The drone's battery slides into the belly from the tail, and this is the open box that holds the cell. Datum: the bay's floor, z 0, y toward the nose. The bay is 32.8 mm wide at the floor and opens by 1° a side; stops meet the box at y 25. The floor is 1 mm thick, with a latch window of x ±8, y -51.35 to -41. The body's tail is an arc of 64 mm radius, y -55.5 at z 0, -57.5 at z 3 and -59 at z 20.5; the box must close it. Inside go a cell of 30 × 62 × 10 mm, centred on y -12 on a 1 mm pad, and at the front a 12 mm wide plug, underside z 3.5, with side grooves 1 mm deep at y 24.1 to 25.2. A lid is joined on at z 12.2. One finger, about 5 N, must free the 39 g battery and draw it out.

The latch, the guides and the tail's shape can all be one ABS moulding. The walls are 0.9 mm. The box is 32.2 mm wide at its floor, 0.3 mm clear a side, and follows the bay's 1° draft. Chamfers of about 1 mm on its nose lead it in, and a notch in the front wall takes the plug's grooves.

The latch is a strip of the floor, 12 mm wide and 1.3 mm thick, freed by a 1 mm slot. From root to barb it is 15 mm long. Lifting the 1 mm barb takes 3 × 2,200 × 2.2 / 15³ = 4.3 N, and bends the root at about 19 MPa. The barb's face has 0.35 mm of play in the window.

A lip 18 mm wide hangs 4 mm below the belly at the tail, right behind the latch, so the finger that presses also pulls. Short ribs stand 0.4 mm from the cell's ends and keep it from sliding.

The part in CadQuery (millimetres):

```python
"""Battery tub. z = 0 lies on the body's seam, 20.5 above the bay's floor."""

import math
import cadquery as cq

WALL = 1
DRAFT, RIB_DRAFT = 1, 0.6
PLAY = 0.1
BODY_PLAN = (27.2, 60.6, 25, 102, -25, 98, -59.3, 64)
NOSE_CORNER, TAIL_CORNER = 1, 3
SEAM_INSET, BILGE_INSET, KEEL_INSET = 0.3, 1.8, 4.5
BILGE, KEEL = -17.5, -21.5
FLOOR = KEEL + WALL
SLIT = 1
CELL_LENGTH = 62
CELL_THICK = 10
CELL_Y = -12
CASE_WALL = 0.9
CASE_HALF = 16.1
CASE_FRONT = 25
BAY_HALF = 16.4
WELD_FILM = (0.75, 0.12)
PAD_THICK = 1
CELL_GAP = 0.4
CELL_BOTTOM = FLOOR + CASE_WALL + PAD_THICK
LID_BOTTOM = CELL_BOTTOM + CELL_THICK + CELL_GAP
RIM_TOP = LID_BOTTOM - WELD_FILM[1]
BAY_TOP = LID_BOTTOM + CASE_WALL + 3 * PLAY
CASE_CORNER, CASE_LEAD_IN, CASE_TAIL_TOP = 1.2, 1, -0.6
PULL_LIP, PULL_LIP_THICK, PULL_LIP_WIDTH = 4, 1.3, 18
LATCH_WIDTH = 12
LATCH_THICK = 1.3
LATCH_ROOT = -36
LATCH_FACE = -51
LATCH_BARB = 1
LATCH_LENGTH = 4
PLUG_WIDTH = 12
PLUG_BOTTOM = -17
TAIL_CENTRE = (0, BODY_PLAN[6] + BODY_PLAN[7])


def tan(angle):
    return math.tan(math.radians(angle))


def rect(x0, x1, y0, y1):
    return cq.Workplane("XY").moveTo((x0 + x1) / 2, (y0 + y1) / 2).rect(abs(x1 - x0), abs(y1 - y0))


def drafted(outline, start, end, angle=DRAFT):
    """The outline, laid at height start and drawn to height end; it narrows on the way."""
    body = outline.extrude(abs(end - start), taper=angle)
    if end < start:
        body = body.mirror("XY")
    return body.translate((0, 0, start))


def prism(outline, start, end):
    return drafted(outline, start, end, 0)


def turned(*corners):
    """A solid of revolution about the tail's centre through (radius, height) corners."""
    return (
        cq.Workplane("XZ", origin=(*TAIL_CENTRE, 0))
        .polyline(corners).close()
        .revolve(360, (0, 0, 0), (0, 1, 0))
    )


def plan(sizes, inset=0):
    """An outline of the body seen from above: flat nose, bowed flanks, round tail."""
    half, nose, front_from, front_radius, rear_from, rear_radius, tail, tail_radius = sizes
    half, nose, tail = half - inset, nose - inset, tail + inset
    front_radius, rear_radius, tail_radius = front_radius - inset, rear_radius - inset, tail_radius - inset

    def front_x(y):
        return half - front_radius + math.sqrt(front_radius ** 2 - (y - front_from) ** 2)

    def rear_x(y):
        return half - rear_radius + math.sqrt(rear_radius ** 2 - (y - rear_from) ** 2)

    nose_x = front_x(nose)
    flank, stern = cq.Vector(half - rear_radius, rear_from, 0), cq.Vector(0, tail + tail_radius, 0)
    gap = (stern - flank).Length
    along = (rear_radius ** 2 - tail_radius ** 2 + gap ** 2) / (2 * gap)
    way = (stern - flank).normalized()
    corner = flank + way * along + cq.Vector(way.y, -way.x, 0) * math.sqrt(rear_radius ** 2 - along ** 2)
    front_mid, rear_mid = (nose + front_from) / 2, (rear_from + corner.y) / 2
    outline = (
        cq.Workplane("XY")
        .moveTo(-nose_x, nose)
        .threePointArc((-front_x(front_mid), front_mid), (-half, front_from))
        .lineTo(-half, rear_from)
        .threePointArc((-rear_x(rear_mid), rear_mid), (-corner.x, corner.y))
        .threePointArc((0, tail), (corner.x, corner.y))
        .threePointArc((rear_x(rear_mid), rear_mid), (half, rear_from))
        .lineTo(half, front_from)
        .threePointArc((front_x(front_mid), front_mid), (nose_x, nose))
        .close()
    )
    return (
        cq.Sketch()
        .face(outline.val())
        .vertices("<Y").fillet(TAIL_CORNER)
        .reset()
        .vertices(">Y").fillet(NOSE_CORNER)
        .reset()
    )


def belly(inset=0):
    """The body under the seam; with an inset, the room in it."""
    top = 1 if inset else 0
    lean = (BILGE_INSET - SEAM_INSET) / BILGE
    levels = (
        (KEEL_INSET + 0.55 * inset, KEEL + inset),
        (BILGE_INSET + inset, BILGE + 0.35 * inset),
        (SEAM_INSET + inset + top * lean, top),
    )
    sketches = [plan(BODY_PLAN, level_inset).moved(cq.Location((0, 0, z))) for level_inset, z in levels]
    return cq.Workplane("XY").placeSketch(*sketches).loft(ruled=True)


def case_plan(inset):
    """The battery seen from above, before its tail is shaped; the front corners lead it into the bay."""
    half, front = CASE_HALF - inset, CASE_FRONT - inset
    corner = CASE_CORNER - inset * (2 - math.sqrt(2))
    return cq.Workplane("XY").polyline([
        (-half, -64), (half, -64), (half, front - corner), (half - corner, front),
        (-half + corner, front), (-half, front - corner),
    ]).close()


def tub_skin(inset=0):
    """The battery's case, which ends flush with the tail; with an inset, the room in it."""
    grow = (1 - FLOOR) * tan(DRAFT)
    y = CASE_FRONT - CASE_LEAD_IN - inset * math.sqrt(2)
    lead_in = (
        cq.Workplane("YZ")
        .polyline([(y, FLOOR), (y + 4, FLOOR), (y + 4, FLOOR + 4)]).close()
        .extrude(BAY_HALF + 1, both=True)
    )
    return drafted(case_plan(inset - grow), 1, FLOOR + inset).intersect(belly(inset)).cut(lead_in)


def tail_relief():
    """What is cut off the top of the battery's tail wall; the bevel leads it under the rim of the body's upper part, which lies on the seam."""
    inner = BODY_PLAN[7] - SEAM_INSET - CASE_WALL - 0.2
    return turned((0, CASE_TAIL_TOP - 0.6), (inner, CASE_TAIL_TOP - 0.6), (inner + 0.6, CASE_TAIL_TOP), (inner + 8, CASE_TAIL_TOP), (inner + 8, 1), (0, 1))


def plug_notch(y):
    """A notch in the wall at y, into which a battery connector drops."""
    return drafted(rect(-PLUG_WIDTH / 2 + 0.8, PLUG_WIDTH / 2 - 0.8, y - 3, y + 3), BAY_TOP, PLUG_BOTTOM, RIB_DRAFT)


def pull_lip():
    """It hangs under the tail, behind the latch: the finger that presses the latch draws the battery out by it."""
    outer, bottom, half = BODY_PLAN[7] - BILGE_INSET - PLAY, KEEL - PULL_LIP, PULL_LIP_WIDTH / 2
    inner = outer - PULL_LIP_THICK
    return (
        cq.Workplane("XZ")
        .polyline([(-half - 2, BILGE), (-half, bottom), (half, bottom), (half + 2, BILGE)]).close()
        .extrude(BODY_PLAN[7])
        .edges("|Y").edges("<Z").fillet(2.5)
        .intersect(turned((inner, BILGE + 0.5), (outer, BILGE + 0.5), (outer - 0.1, bottom - 0.5), (inner + 0.1, bottom - 0.5)))
    )


floor, half = FLOOR + CASE_WALL, LATCH_WIDTH / 2
over_lid = prism(rect(-20, 20, -64, 30), RIM_TOP, 1).intersect(belly(CASE_WALL))
tub = (
    tub_skin()
    .union(pull_lip())
    .cut(tub_skin(CASE_WALL))
    .cut(over_lid)
    .cut(tail_relief())
)
for side in (1, -1):
    for end in (1, -1):  # stops at the cell's ends
        y = CELL_Y + end * (CELL_LENGTH / 2 + 0.9)
        tub = tub.union(drafted(rect(side * 9, side * (CASE_HALF - 0.4), y - 0.5, y + 0.5), floor - 0.2, floor + 6, RIB_DRAFT))
tub = tub.cut(plug_notch(CASE_FRONT))

latch = prism(rect(-half, half, LATCH_FACE - 0.5, LATCH_ROOT), floor, FLOOR + LATCH_THICK)
latch_root = (
    prism(rect(-half - 2.5, half + 2.5, LATCH_ROOT - 2, LATCH_ROOT + 4.5), floor, FLOOR + LATCH_THICK)
    .edges("|Z").fillet(1)
)
slit = (
    prism(rect(-half - SLIT, half + SLIT, LATCH_FACE - 0.5 - SLIT, LATCH_ROOT), FLOOR, FLOOR + LATCH_THICK)
    .edges("|Z").fillet(0.4)
    .cut(prism(rect(-half, half, LATCH_FACE - 0.5, LATCH_ROOT + 1), FLOOR, FLOOR + LATCH_THICK))
)
barb = (
    cq.Workplane("YZ")
    .polyline([
        (LATCH_FACE, FLOOR), (LATCH_FACE, FLOOR - LATCH_BARB),
        (LATCH_FACE + 1.5, FLOOR - LATCH_BARB), (LATCH_FACE + LATCH_LENGTH, FLOOR),
    ]).close()
    .extrude(half - 0.5, both=True)
)

result = tub.union(latch).union(latch_root).cut(slit).union(barb)
```
